We need the ring that joins a vacuum vessel's neck to the refrigerator's flange, so that the two can be taken apart. High vacuum inside, process gas present; 1,200 a year.

Datum is the joint face. The neck is a 304L tube, 108 mm outside and 104 inside, to be joined on leak-tight; its end stands 5 mm from the joint face. The refrigerator's flange is 150 mm across, with 16 M6 threads, 12 mm deep, on a 134 mm circle, the first at 11.25 degrees. A spigot of 103.9 mm rises 4 mm from it and carries an FKM O-ring, 104 x 3.

The drive and controller hang from this joint and bend it with up to 40 N·m.

The ring is welded to 304L and sees process gas, so it is 304L too, turned from a sawn ring. The O-ring's seat is a 112 mm recess, 2.3 mm deep. It squeezes the 3 mm cord by 23% when the faces meet metal to metal. Behind it a lip with a 104 mm bore guides the spigot and stops the tube, which enters a 108.2 mm socket 10 mm deep.

The outside matches the mate at 150 mm. Sixteen 6.6 mm holes leave 7.7 mm of flat land outside the seat. Screw heads of 10 mm stand 8 mm clear of the neck, room for the weld. Bending adds only 4 x 40 / (16 x 0.134) = 75 N to the worst screw. At 15 mm thick, a stock M6 x 25 screw engages 10 mm of thread.

The part in build123d (millimetres):

```python
"""Neck flange. The joint face lies at z = -15 and the neck leaves upward from z = 0."""

from collections import namedtuple
from math import cos, radians, sin
from build123d import *

Round = namedtuple("Round", "start outside inside", defaults=[()])  # steps up z: (diameter, length) or (diameter, length, end diameter)
Holes = namedtuple("Holes", "kind d depth places along", defaults=[(0, 0, -1)])  # kind: drill, flat, ream, bore or tap
ON_FLOOR = (Align.CENTER, Align.CENTER, Align.MIN)
PIPE_8, PIPE_4, PIPE_38 = 9.73, 13.16, 16.66  # R1/8, R1/4 and R3/8 pipe threads, which taper and seal on PTFE tape: drawn parallel
PITCH = {3: 0.5, 4: 0.7, 5: 0.8, 6: 1, 8: 1.25, 20: 1.5, PIPE_8: 0.907, PIPE_4: 1.337, PIPE_38: 1.337}


def polar(r, angle, z=0):
    return (r * cos(radians(angle)), r * sin(radians(angle)), z)


def circle_of(d, count, z=0, start=0):
    return [polar(d / 2, start + 360 * k / count, z) for k in range(count)]


NECK_D, NECK_BORE, NECK_SEAT = 108, 104, 5
FLANGE_D, NECK_FLANGE_T, NECK_SCREWS = 150, 15, circle_of(134, 16, 0, 11.25)
NECK_FLANGE = Round(-NECK_FLANGE_T, [(FLANGE_D - 1, 0.5, FLANGE_D), (FLANGE_D, 14), (FLANGE_D, 0.5, FLANGE_D - 1)],
                    [(112, 2.3), (NECK_BORE, NECK_SEAT - 2.3), (NECK_D + 0.2, NECK_FLANGE_T - NECK_SEAT)])  # O-ring seat, lip, socket
NECK_HOLES = [Holes("drill", 6.6, NECK_FLANGE_T, NECK_SCREWS)]


def outline(start, steps):
    """Corners (diameter, z) of a row of steps."""
    points = []
    for d, length, *taper in steps:
        points += [p for p in ((d, start), (taper[0] if taper else d, start + length)) if p not in points[-1:]]
        start += length
    return points


def revolved(points):
    with BuildPart() as body:
        with BuildSketch(Plane.XZ):
            Polygon(*points, align=None)
        revolve(axis=Axis.Z)
    return body.part


def turned(shape):
    outside = [(d / 2, z) for d, z in outline(shape.start, shape.outside)]
    inside = [(d / 2, z) for d, z in outline(shape.start, shape.inside)] or [(0, shape.start), (0, outside[-1][1])]
    return revolved(outside + inside[::-1])


def drill(table):
    """Cuts a table of holes in the part being built; a tap drill runs three pitches past its thread."""
    for row in table:
        with Locations(*[Plane(p, z_dir=row.along).location for p in row.places]):
            Cylinder(row.d / 2, row.depth, align=ON_FLOOR, mode=Mode.SUBTRACT)
            if row.kind == "tap":
                Cylinder(round(row.d - PITCH[row.d], 1) / 2, row.depth + 3 * PITCH[row.d], align=ON_FLOOR, mode=Mode.SUBTRACT)


body = turned(NECK_FLANGE)
table = NECK_HOLES

with BuildPart() as piece:
    add(body)
    drill(table)

result = piece.part
```
